Each of a router's two columns needs a top flange to which the crossbeam is bolted. Take the column's centre as datum, x outward and y along the bed. The column is a 370 mm square tube with 8 mm walls. The seat under the beam covers x = -435 to 255 and y = ±170. It has M16 threads at x = -385 and 222, each at y = -140, 0 and 140, and 12 mm dowels at (-385, -70) and (222, 70). Two gussets at y = ±100 run from the column's inner face out to x = -430 and support the flange from below. A cable bundle rises through a 70 mm port at (0, -85). The joint carries up to 9 kN down and 2.7 kNm tipping along y. Bolts are tightened from below. The column is painted indoors. Make 120 a year.

This flange turns the end of a tube into a flat, repeatable joint. It is laser-cut from S235 plate, welded to column and gussets, and only then milled on top and drilled, because welding would pull a finished face out of flat.

The outline is 690 x 370 mm: as long as the beam's seat, and as wide as the column. It is 24 mm thick, since the inner bolts sit 200 mm out from the column's face. The gussets carry that overhang.

Six 17.5 mm clearance holes take the M16 bolts. With rows 280 mm apart, 2.7 kNm pulls about 2.7 / 0.28 / 2 = 4.8 kN on each outer bolt, which is light for M16. Two 12 mm dowels fix the position, so the beam can come off and return. Their holes wait until the beam is bolted up square, and are then drilled and reamed to 12 H7 through flange and seat together: plain drilled holes would leave the dowels loose, and holes made apart wouldn't line up. A 260 mm square window with 40 mm corners lets the cables through.

The model, in CadQuery:

```python
"""Column cap."""

import cadquery as cq

CLEAR = {4: 4.5, 5: 5.5, 6: 6.6, 8: 9, 10: 11, 12: 13.5, 16: 17.5, 20: 22}
FLANGE_T = 24
WINDOW = 260
COLUMN = (370, 370, 8)
CAP_DOWELS = [(-385, -70), (222, 70)]
DOWEL_D = 12
CAP_IN, CAP_OUT, CAP_BOLTS = 435, 255, [(x, y) for x in (-385, 222) for y in (-140, 0, 140)]


def beam_flange(bolt, w):
    window = (
        cq.Workplane("XY")
        .rect(WINDOW, WINDOW)
        .extrude(FLANGE_T)
        .edges("|Z")
        .fillet(40)
    )
    return (
        cq.Workplane("XY")
        .center((CAP_OUT - CAP_IN) / 2, 0)
        .rect(CAP_IN + CAP_OUT, w)
        .extrude(FLANGE_T)
        .edges("|Z")
        .fillet(16)
        .cut(window)
        .faces(">Z")
        .workplane(origin=(0, 0, FLANGE_T))
        .pushPoints(CAP_BOLTS)
        .hole(bolt)
        .faces(">Z")
        .workplane(origin=(0, 0, FLANGE_T))
        .pushPoints(CAP_DOWELS)
        .hole(DOWEL_D)
    )


result = beam_flange(CLEAR[16], COLUMN[1])
```
